Brazing a brass towel rail into its knuckle softens the tube at the root, where bending is greatest. This part reinforces it from inside.

- Tube: 14 mm outside, with a seat reamed to 11.3 mm and 56 mm deep, which covers the softened length. The tube starts 3 mm from the swivel axis.
- Knuckle: 20 mm across. The part is joined to the tube in the same brazing heat and must keep its strength.
- A 12 mm bush seat on the swivel axis, and a 14.6 mm well from 4.35 mm above the tube's centre line, must be left clear.
- Load: 50 N down at the rail's tip, 393 mm from the axis. It should bear this even without help from the tube.
- Damp, enclosed.
- 40,000 per year.

Brass would soften along with the tube, so the stud is stainless 304, which in its soft state still yields above 200 MPa. At the knuckle's face the load gives 50 x 383 = 19.2 N m. Over the 138 mm³ of an 11.2 mm rod that is 139 MPa with no help from the tube.

The diameter comes from the seat: 0.05 mm a side for the filler to run into. A gap that small needs a true surface, so the blank is cut from wire, squared in a heading blow and ground centreless.

At 55 mm long it fills the seat but for 1 mm. Chamfers of 0.5 mm help it enter. The inner end is hollowed round the bush seat and the well, in the same boring as the knuckle once everything is brazed, since a stud shaped beforehand would have to be lined up in the heat.

CAD program (FreeCAD, mm):

```python
"""Arm stud. Z runs outward along the tube's centre line from the tube's inner end, 3 mm from the swivel axis; the well lies towards +Y."""

import FreeCAD as App
import Part
from FreeCAD import Vector

ARM_PITCH = 52
LEAD = 0.5  # lead-in chamfers
BRAZE_GAP = 0.1  # on the diameter
HUB_H = 27.5
SLIDE_T = 1  # slide ring between the fixed hub and the knuckle
KNUCKLE_Z, KNUCKLE_H = HUB_H / 2 + SLIDE_T, 21
ARM_AT = ARM_PITCH / 2 - KNUCKLE_Z
ARM_FLOOR = 3
STUD_SEAT_D = 11.3
STUD_D, STUD_L = STUD_SEAT_D - BRAZE_GAP, 55  # ground h6; carries the root, as far as brazing softens the tube
BUSH_D = 12
WELL_D, WELL_H = 14.6, 5.4


def pivot_bore():
    """The bush's seat and the springs' well, cut through knuckle, arm and stud once they are brazed."""
    y = Vector(0, 1, 0)
    foot = Vector(0, -ARM_AT, -ARM_FLOOR)
    seat = Part.makeCylinder(BUSH_D / 2, KNUCKLE_H, foot, y)
    well = Part.makeCylinder(WELL_D / 2, WELL_H, foot + y * (KNUCKLE_H - WELL_H), y)
    return seat.fuse(well)


# the seam faces +Y, where the bore takes away the root's chamfer
stud = Part.makeCylinder(STUD_D / 2, STUD_L).rotated(Vector(0, 0, 0), Vector(0, 0, 1), 90)
stud = stud.makeChamfer(LEAD, [e for e in stud.Edges if isinstance(e.Curve, Part.Circle)])
stud = stud.cut(pivot_bore())

result = stud
Part.show(result)
```
